Inside a toy's clockwork motor this piece lies between the two case halves, keeps the mainspring in its chamber and carries one end of four gear spindles, which must stand upright by themselves while an assembler lowers the second half over them. With the arbor axis as datum (rearward, up), the 1.2 mm pivots are at (-2.19, -14.42), (2.31, -14.42), (5.65, -11.41) and (6.33, -7.17), a 1.5 mm crankshaft passes at (0, -9), a 5.0 mm hub at the datum, and 1.5 mm case pins at (-7.15, -17.35), (-7.15, 6.03), (8.75, -17.35) and (8.75, 7.15); the case reaches from -8.85 to 10.45 and from -19.05 to 8.85, and its top falls by 1.5 mm from -2.6 to the front. The spindles' far tips stand 6.2 mm above its gear side and may miss their holes by 0.5 mm, the spring chamber has a radius of 7.94 mm and a 0.9 mm wall, with a 3.4 mm gap in it at the pivot at (6.33, -7.17), and 200,000 are needed yearly.

The piece is a wall, a spring cover and a set of bearings. Moulded acetal serves for all three, since steel and plastic pivots run in it with little grease.

The plate is 0.8 mm thick and follows the case outline. Its pivot holes are 1.3 mm. In the plate alone, with 0.65 mm of bearing left under the lead-in, a spindle could lean about 1 mm at its tip and miss the other case half. So each hole runs on through a 2.9 mm boss, 2.4 mm deep in all. The lean falls to about 0.3 mm, inside the 0.5 mm allowed. The bosses point to the spring's side, and the nearest one clears the chamber by 0.17 mm.

Four tight pin holes would fight each other over moulding scatter. One is a close 1.55 mm hole, the opposite one a slot that points at it, and the other two are 1.85 mm. The hub passes through a 5.3 mm hole, and the crankshaft through one of 1.6 mm.

The part in FreeCAD (millimetres):

```python
"""Partition."""

import FreeCAD as App
import Part
from FreeCAD import Vector
from math import atan2, cos, degrees, radians, sin

PIVOT_PLAY = 0.1  # of pivots and crankshaft, on the diameter; their small holes are moulded within 0.03
FINE = 0.3
GREAT_TEETH, CRANK_PINION, CRANK_TEETH = 48, 12, 30
GOVERNOR_TEETH = 21
PINION_TEETH = 9
CASE = (-8.85, 10.45, -19.05, 8.85)
CASE_R = 1.7
CASE_KNEE, CASE_DROP = -2.6, 1.5  # the top falls toward the front
PARTITION, BOSS_D, BOSS_END = (-1.2, -0.4), 2.9, -2.8  # deep bearings stand the spindles upright until the case is shut
CASE_PIN_D = 1.5
PIN_PLAY, PIN_ROOM = 0.05, 0.35  # where a pin locates, and where it only takes up the scatter of its place
CRANK_D = 1.5
PIVOT_D = 1.2
CLAW_D = 5.0
ANCHOR_OFF = 4.3
ANCHOR_ANGLE = 81


def polar(r, angle, about=(0, 0)):
    return about[0] + r * cos(radians(angle)), about[1] + r * sin(radians(angle))


def centres(module, *teeth):
    return module * sum(teeth) / 2


CRANK = (0, -centres(FINE, GREAT_TEETH, CRANK_PINION))
TRAIN_ANGLES = (248, 0, 42)
FIRST = polar(centres(FINE, CRANK_TEETH, PINION_TEETH), TRAIN_ANGLES[0], CRANK)
SECOND = polar(centres(FINE, GOVERNOR_TEETH, PINION_TEETH), TRAIN_ANGLES[1], FIRST)
STAR = polar(centres(FINE, GOVERNOR_TEETH, PINION_TEETH), TRAIN_ANGLES[2], SECOND)
ANCHOR = polar(ANCHOR_OFF, ANCHOR_ANGLE, STAR)
CASE_PINS = [(x, y) for x, drop in ((CASE[0] + CASE_R, 0.75 * CASE_DROP), (CASE[1] - CASE_R, 0)) for y in (CASE[2] + CASE_R, CASE[3] - CASE_R - drop)]


def prism(points, z0, z1, r):
    """A polygon extruded from z0 to z1, its upright edges rounded by r."""
    corners = [Vector(x, y, z0) for x, y in points]
    solid = Part.Face(Part.makePolygon(corners + corners[:1])).extrude(Vector(0, 0, z1 - z0))
    upright = [e for e in solid.Edges if e.BoundBox.ZLength > (z1 - z0) / 2]
    return solid.makeFillet(r, upright)


def rect(x0, x1, y0, y1, z0, z1, r):
    return prism([(x0, y0), (x1, y0), (x1, y1), (x0, y1)], z0, z1, r)


def disc(d, z0, z1, at=(0, 0)):
    return Part.makeCylinder(d / 2, z1 - z0, Vector(*at, z0))


def bore(d, z0, z1, at=(0, 0), lead=0.2):
    """A hole with a lead-in at z0."""
    way = 1 if z1 > z0 else -1
    axis = Vector(0, 0, way)
    mouth = Part.makeCone(d / 2 + lead, d / 2, lead, Vector(*at, z0), axis)
    shaft = Part.makeCylinder(d / 2, abs(z1 - z0) - lead, Vector(*at, z0 + way * lead), axis)
    return mouth.fuse(shaft)


def pin(d, z0, z1, at=(0, 0), lead=0.2):
    """A pin with a lead-in at z1."""
    way = 1 if z1 > z0 else -1
    axis = Vector(0, 0, way)
    shaft = Part.makeCylinder(d / 2, abs(z1 - z0) - lead, Vector(*at, z0), axis)
    tip = Part.makeCone(d / 2, d / 2 - lead, lead, Vector(*at, z1 - way * lead), axis)
    return shaft.fuse(tip)


def case_prism(z0, z1):
    front, rear, low, high = CASE
    return prism([(front, low), (rear, low), (rear, high), (CASE_KNEE, high), (front, high - CASE_DROP)], z0, z1, CASE_R)


def pin_seats(z0, z1):
    """One pin locates in a round hole, the opposite one in a slot that points at it; the other two have room all round."""
    first, *free, last = CASE_PINS
    close, wide = CASE_PIN_D + PIN_PLAY, CASE_PIN_D + PIN_ROOM
    slot = rect(-wide / 2, wide / 2, -close / 2, close / 2, z0, z1, CASE_PIN_D / 2)
    way = degrees(atan2(last[1] - first[1], last[0] - first[0]))
    slot = slot.rotated(Vector(0, 0, 0), Vector(0, 0, 1), way).translated(Vector(*last, 0))
    return [disc(close, z0, z1, first), slot, *(disc(wide, z0, z1, at) for at in free)]


def pivot_holes(z0, z1, lead):
    return [bore(PIVOT_D + PIVOT_PLAY, z0, z1, at, lead) for at in (FIRST, SECOND, STAR, ANCHOR)]


def make_partition():
    plate = case_prism(*PARTITION)
    plate = plate.cut([disc(CLAW_D + 0.3, *PARTITION), disc(CRANK_D + PIVOT_PLAY, *PARTITION, CRANK), *pin_seats(*PARTITION)])
    plate = plate.fuse([pin(BOSS_D, PARTITION[0], BOSS_END, at) for at in (FIRST, SECOND, STAR, ANCHOR)]).removeSplitter()
    return plate.cut(pivot_holes(PARTITION[1], BOSS_END, 0.15)).removeSplitter()


result = make_partition()
Part.show(result)
```
